The control box at the back of a remote-controlled mower is closed by one removable lid, which also carries the controls.

Sizes are in mm from the box's front wall, and from the top of its sealing frame.

- The frame is 620 wide. It runs flat to 20 back, slopes down at 32 degrees, and stands upright at 84 back, down to 192 below. Its bends have an outer radius of 4.
- Foam on the frame is squeezed to 2.
- M5 nuts in the frame, from the middle: at 99 and 297 each side, both 11 back on the top and 11 above the foot; also at 297 each side, 125 above the foot.
- Controls: stop button and isolator, 22 necks; voltmeter and lamp, 22; charging socket and fuse, 16.
- The mower backs into things. Stop button (39 high) and isolator must survive that, and be easy to reach.
- Rain; bare hands. 300 lids a year.

One 2 mm sheet of S235 with two folds covers top, slope and back, so there is no seam in the lid to leak. The inside radius of the folds is 6 mm: the frame's 4 plus 2 of foam. The foam is then squeezed evenly round the bends as well.

Ten 5.5 mm holes match the frame's nuts.

The stop button and the isolator go on the slope, 36 mm down from its upper bend and 258 mm to the left and right. There they stay ahead of the rear face, where a wall cannot reach them, and a hand still finds them from behind or above. A rail or branch that overhangs the rear panel at their height can still strike them; they have no guard against that, so the lid as drawn misses this need. Each of the two must get a pair of steel cheeks, welded along the slope on either side of it and joined by a bar behind it. The button ends 21 mm above the lid's top, so the cheeks must rise 30 mm above it; they stay open at the top and far enough apart for a hand. Voltmeter, lamp, socket and fuse are in a row on the upright panel, 44 mm above its foot. They stand proud of it and can be struck, which I accept for these four.

The neck holes are 22.3 and 16.2 mm. All openings are laser cut in the flat, and the outline is brushed to 0.3 mm before folding.

CAD program (FreeCAD, mm):

```python
"""Box lid. Top, slope and rear panel, with the holes of the controls.
x points forward, y to the left and z up, from the mower's origin: the box's front wall is at x = -390, and the top of the sealing frame at z = 472."""

import math
import FreeCAD as App
import Part
from FreeCAD import Vector

SIDES = (-1, 1)  # right, left
THIN = 2
CLEAR = {3: 3.4, 4: 4.5, 5: 5.5, 6: 6.6, 8: 9, 10: 11}  # clearance holes
EDGE_BREAK = 0.3  # brushed onto the cut edges of the large sheet pieces that a hand meets
SIDE_Y = 310
REAR_X = -390
TOP_Z = 476
BOX_REAR, BOX_LOW, BOX_KNEE, BOX_SHOULDER = -478, 280, 434, -411
BOX_SLOPE = math.degrees(math.atan2(TOP_Z - BOX_KNEE, BOX_SHOULDER - BOX_REAR))
GASKET, FRAME_W, FRAME_LOW = 2, 26, 22  # foam 3 thick, drawn as it is squeezed; the frame's width at the sides and the foot
FRAME_DEPTH = THIN + GASKET  # under the lid's outer face
LID_SCREW_Y, LID_SCREW_X, LID_SCREWS_Z = SIDE_Y - FRAME_W / 2, -401, (BOX_LOW + FRAME_LOW / 2, 405)
PANEL_Z, METER_Y, LAMP_Y, SOCKET_Y, CHARGE_FUSE_Y = 324, 170, 125, 80, 45
STOP_Y, ISOLATOR_Y, SWITCHES_DOWN = 258, -258, 36  # on the lid's slope, ahead of the rear face, where a wall cannot reach them
PANEL_HOLE, SOCKET_HOLE = 22.3, 16.2


def polar(r, angle, centre=(0, 0)):
    return (centre[0] + r * math.cos(math.radians(angle)), centre[1] + r * math.sin(math.radians(angle)))


LID_SCREWS_Y = [k * LID_SCREW_Y / 3 for k in (-3, -1, 1, 3)]
REAR_SCREWS = [*[(y, LID_SCREWS_Z[0]) for y in LID_SCREWS_Y], *[(s * LID_SCREW_Y, LID_SCREWS_Z[1]) for s in SIDES]]
SWITCHES = polar(SWITCHES_DOWN, 180 + BOX_SLOPE, (BOX_SHOULDER, TOP_Z))


def folded(points, thick, radius):
    """The section of a folded sheet: one face runs through the points, and the metal lies to its left."""
    corners = [Vector(x, 0, z) for x, z in points]
    ways = [(b - a).normalize() for a, b in zip(corners, corners[1:])]
    lefts = [Vector(-w.z, 0, w.x) for w in ways]
    sides = []
    for depth in (0, thick):
        side = []
        here = corners[0] + lefts[0] * depth
        for k, corner in enumerate(corners[1:-1]):
            turn = ways[k].getAngle(ways[k + 1])
            setback = (radius + thick) * math.tan(turn / 2)
            start = corner - ways[k] * setback + lefts[k] * depth
            end = corner + ways[k + 1] * setback + lefts[k + 1] * depth
            centre = corner - ways[k] * setback + lefts[k] * (radius + thick)
            middle = centre + (corner - centre).normalize() * (radius + thick - depth)
            side.append(Part.LineSegment(here, start).toShape())
            side.append(Part.Arc(start, middle, end).toShape())
            here = end
        side.append(Part.LineSegment(here, corners[-1] + lefts[-1] * depth).toShape())
        sides.append(side)
    first = Part.LineSegment(corners[0] + lefts[0] * thick, corners[0]).toShape()
    last = Part.LineSegment(corners[-1], corners[-1] + lefts[-1] * thick).toShape()
    return Part.Face(Part.Wire([*sides[0], last, *reversed(sides[1]), first]))


def brushed(sheet, thick, edge):
    """The outline is broken on both sides; round holes stay square for their nuts and screws."""
    outline = []
    for e in sheet.Edges:
        c = e.CenterOfMass
        on_outline = abs(abs(c.y) - SIDE_Y) < 0.01 or abs(c.x - REAR_X) < 0.01 or abs(c.z - BOX_LOW) < 0.01
        if on_outline and abs(e.Length - thick) > 0.01:
            outline.append(e)
    return sheet.makeChamfer(edge, outline)


def hole(diameter, point, outwards):
    """A cutter through the sheet, at a point on its outer face."""
    return Part.makeCylinder(diameter / 2, 3 * THIN, point + outwards * THIN, outwards * -1)


# Top, slope and rear of the box
lid_line = [(REAR_X, TOP_Z), (BOX_SHOULDER, TOP_Z), (BOX_REAR, BOX_KNEE), (BOX_REAR, BOX_LOW)]

# Lid, gasket and frame lie on one another, with their bends about the same axes.
section = folded(lid_line, THIN, FRAME_DEPTH + THIN)
section.translate(Vector(0, -SIDE_Y, 0))
lid = section.extrude(Vector(0, 2 * SIDE_Y, 0))

up, back = Vector(0, 0, 1), Vector(-1, 0, 0)
out_x, out_z = polar(1, 90 + BOX_SLOPE)
off_slope = Vector(out_x, 0, out_z)

holes = [hole(CLEAR[5], Vector(LID_SCREW_X, y, TOP_Z), up) for y in LID_SCREWS_Y]
holes += [hole(CLEAR[5], Vector(BOX_REAR, y, z), back) for y, z in REAR_SCREWS]
holes += [hole(PANEL_HOLE, Vector(SWITCHES[0], y, SWITCHES[1]), off_slope) for y in (STOP_Y, ISOLATOR_Y)]
holes += [hole(PANEL_HOLE, Vector(BOX_REAR, y, PANEL_Z), back) for y in (METER_Y, LAMP_Y)]
holes += [hole(SOCKET_HOLE, Vector(BOX_REAR, y, PANEL_Z), back) for y in (SOCKET_Y, CHARGE_FUSE_Y)]
lid = lid.cut(Part.makeCompound(holes))

result = brushed(lid, THIN, EDGE_BREAK)
Part.show(result)
```
